The electronics of an underwater vehicle sit in flat aluminium boxes that need a cover good for 305 m, or 3.1 MPa outside and air inside. Positions are from the box's centre.

- The box is 154 mm in x and 155 in y, with a clear opening of 130 x 131 mm.
- Its rim carries an O-ring in a groove that runs 134.8 x 135.8 mm; the cover needs only a sealing face.
- Four ribs inside rise level with the rim, centred at x ±24, y ±27. Each is 9 mm in x and 26 in y, with 4 mm corners.
- M3 threads in the rim: x ±73 at y ±42, and x ±40 at y ±73.5.
- Foam is glued to the outside.
- The box is opened for repair. Fresh and sea water; 500 a year.

The sea presses this cover on with 134.8 x 135.8 x 3.1 = 57 kN, so the screws only squeeze the O-ring at the surface. What counts is bending between the supports.

The widest gap is 51 mm, on the diagonal between opposite ribs, across the cover's middle. With 5 mm of aluminium 6061-T6 a simple strip sees 0.75 x 3.1 x 51² / 5² = 242 MPa, against a yield near 275. That holds, but with only 12% to spare. A proof test should confirm it, since the ribs support only patches.

I mill it from plate, the sealing face first, so that this face is cut flat before the part is turned over. The groove is in the box, which leaves the cover a plain plate that is easy to wipe clean and inspect. It matches the box's outline, with 3 mm corners. Eight 3.4 mm holes pass the screws, all outside the seal, so none needs sealing itself. It is anodised against the sea.

CAD program (CadQuery, mm):

```python
"""Module lid."""

import cadquery as cq

BOX = (154, 155)
BOX_FLOOR = 5
BOX_SCREWS = [(x, y) for x in (-73, 73) for y in (-42, 42)] + [(x, y) for x in (-40, 40) for y in (-73.5, 73.5)]
CLEAR = {2: 2.4, 2.5: 2.9, 3: 3.4, 4: 4.5, 5: 5.5, 6: 6.6}

result = (
    cq.Workplane("XY")
    .box(*BOX, BOX_FLOOR, centered=(True, True, False))
    .edges("|Z")
    .fillet(3)
    .faces(">Z")
    .workplane(origin=(0, 0, BOX_FLOOR))
    .pushPoints(BOX_SCREWS)
    .hole(CLEAR[3])
)
```
